A vertical spindle rises out of a bearing housing, through the deck of a wet laboratory instrument. This part holds the upper bearing down and keeps liquid out of it. Heights are from the housing's top face, which is 42 mm across. The bearing lies flush in it: outer ring 28 mm outside, inner ring 17.1 mm. A 16 mm collar on the spindle turns with the inner ring and runs on up past everything here.

The deck's upper face is at 9 mm. A rubber grommet in it, from 5.5 to 11 mm, is made to grip a fixed 20 mm neck. A drip tray above has a collar of 20.3 mm bore, from 15 to 19.5 mm, and must be centred on the same neck. When a rack sticks on the spindle, the bearing is pulled up with 30 N at most. We need 200 a year.

The part is a flange with a neck, all round one axis, so it is turned from aluminium bar, which doesn't rust in the wet.

The flange is 44 mm across and 3 mm thick. Its underside is recessed 1 mm deep out to 24 mm, so it touches the bearing's outer ring only, and the inner ring turns free. Three M3 screws sit on a 17.5 mm radius, the middle of the housing's 7 mm wall; 30 N is little for them.

The neck is 20 mm outside for grommet and tray, and 17 mm inside, which leaves 0.5 mm round the turning collar. It ends at 19 mm. That puts 4 mm of it inside the tray's collar, and its rim 10 mm above the deck, so a puddle must stand that deep before it can run in. A 0.8 mm chamfer leads the tray on.

CAD program (CadQuery, mm):

```python
"""Bearing cap. Its neck stands 10 above the deck, and centres the tray."""

import cadquery as cq

CLEAR = {2.5: 2.9, 3: 3.4, 4: 4.5, 5: 5.5, 6: 6.6, 8: 8.5, 10: 10.5}
BEARING = {"6001": (12, 17.1, 28, 8), "6800": (10, 12.9, 19, 5), "684": (4, 5.6, 9, 4)}  # bore, inner ring, outside, width
SUB_TOP = 219
SPINDLE_COLLAR = 16
HOUSING_D = 42
CAP_BOLTS = 17.5
HOUSING_H = 45
CAP_T = 3
NECK_D = 20
NECK_TOP = 283

lip, rim, bore, top = BEARING["6001"][2] / 2 - 2, HOUSING_D / 2 + 1, SPINDLE_COLLAR / 2 + 0.5, NECK_TOP - SUB_TOP - HOUSING_H

neck = cq.Workplane("XY").circle(NECK_D / 2).extrude(top).edges(">Z").chamfer(0.8)

result = (
    cq.Workplane("XY")
    .circle(rim)
    .extrude(CAP_T)
    .union(neck)
    .copyWorkplane(cq.Workplane("XY"))
    .circle(bore)
    .cutBlind(top)
    .copyWorkplane(cq.Workplane("XY"))
    .circle(lip)
    .cutBlind(1)
    .copyWorkplane(cq.Workplane("XY"))
    .polarArray(CAP_BOLTS, 0, 360, 3)
    .circle(CLEAR[3] / 2)
    .cutBlind(CAP_T)
)
```
